Users of a tube heater watch their samples through this cover, which lies on a flat steel deck over blocks at up to 150 °C; 3,000 are made a year. From the middle of the deck's 155 × 98 mm opening, tubes stand 26.5 mm high within x ±73 and y ±44 mm, and a 2.5 mm hinge pin lies 81 mm behind and 9 mm up, in a foot that takes the middle 45.5 mm of a 60 mm hinge. The cover must open with less than 2 N and rest open at 100° on the foot's top, 5 mm above the deck and 4 to 12 mm behind the pin; it may be 185 mm wide and 31 mm high.

Polycarbonate is clear, tough and the most heat-resistant of the common clear plastics; but it softens at about 145 °C, so it must stay cooler than the blocks, and how it bears long runs over them at 150 °C must be tested. I mould an inverted tray, 175 × 152 mm and 31 mm high, with an even 2 mm wall and 8° sides. Its underside clears the tubes by 2.5 mm.

At about 1 N, with its weight 80 mm from the pin, it needs 1 × 80 / 158 = 0.5 N at the front. There a lip 52 mm wide stands out about 6 mm from the wall, high enough for a finger under it.

Two lugs, 7 mm wide, stand outside the foot. They are hollow to keep the wall at 2 mm and avoid sink marks. Their upper rear corners meet the foot at 100°. The lid balances at 79°, so it leans on that stop by itself. The pin's holes are 2.7 mm, and this play lets the rim lie flat on the deck.

The part in CadQuery (millimetres):

```python
"""Lid, about the middle of its rim, which lies on the deck 1 mm behind the middle of the opening."""

from math import radians, tan
import cadquery as cq

DRAFT = 0.6
LID = (175, 152, 31)
LID_R = 22
LID_WALL = 2
LID_DRAFT = 8
LID_EDGE = 3
GRIP_W, GRIP_OUT, GRIP_Z = 52, 2.5, 27.5
HINGE_W = 60
HINGE_Y = 80
HINGE_Z = 9
PIN_SEAT = 2.7
LUG_W, LUG_BACK, LUG_TOP, LUG_FOOT = 7, 3, 15, 1


def grown(size, by):
    return size[0] + 2 * by, size[1] + 2 * by


def lid_tray(wall=0):
    """The lid's outside, or with a wall the room under it."""
    outline = cq.Sketch().rect(*grown(LID, -wall)).vertices().fillet(LID_R - wall)
    return (
        cq.Workplane("XY")
        .placeSketch(outline)
        .extrude(LID[2] - wall, taper=LID_DRAFT)
        .faces(">Z")
        .edges()
        .fillet(LID_EDGE - wall)
    )


def lid_lugs(wall=0):
    """Both hollow hinge lugs, or with a wall their cores."""
    lean = (LUG_TOP - LUG_FOOT) * tan(radians(DRAFT))
    front, rear = LID[1] / 2 - LID_WALL - 3, HINGE_Y + LUG_BACK + lean - wall
    return (
        cq.Workplane("XY", origin=(0, (front + rear) / 2, LUG_FOOT - wall))
        .pushPoints([(-(HINGE_W - LUG_W) / 2, 0), ((HINGE_W - LUG_W) / 2, 0)])
        .rect(LUG_W - 2 * wall, rear - front)
        .extrude(LUG_TOP - LUG_FOOT, taper=DRAFT)
    )


def make_lid():
    grip = (
        cq.Workplane("XY", origin=(0, -LID[1] / 2 - GRIP_OUT + 12 / 2, GRIP_Z))
        .rect(GRIP_W, 12)
        .extrude(LID_WALL)
        .edges("|Z")
        .fillet(1)
    )
    pin = (
        cq.Workplane("YZ")
        .center(HINGE_Y, HINGE_Z)
        .circle(PIN_SEAT / 2)
        .extrude((HINGE_W + 2) / 2, both=True)
    )
    return (
        lid_tray()
        .union(lid_lugs())
        .union(grip)
        .cut(lid_tray(LID_WALL))
        .cut(lid_lugs(LID_WALL))
        .cut(pin)
    )


result = make_lid()
```
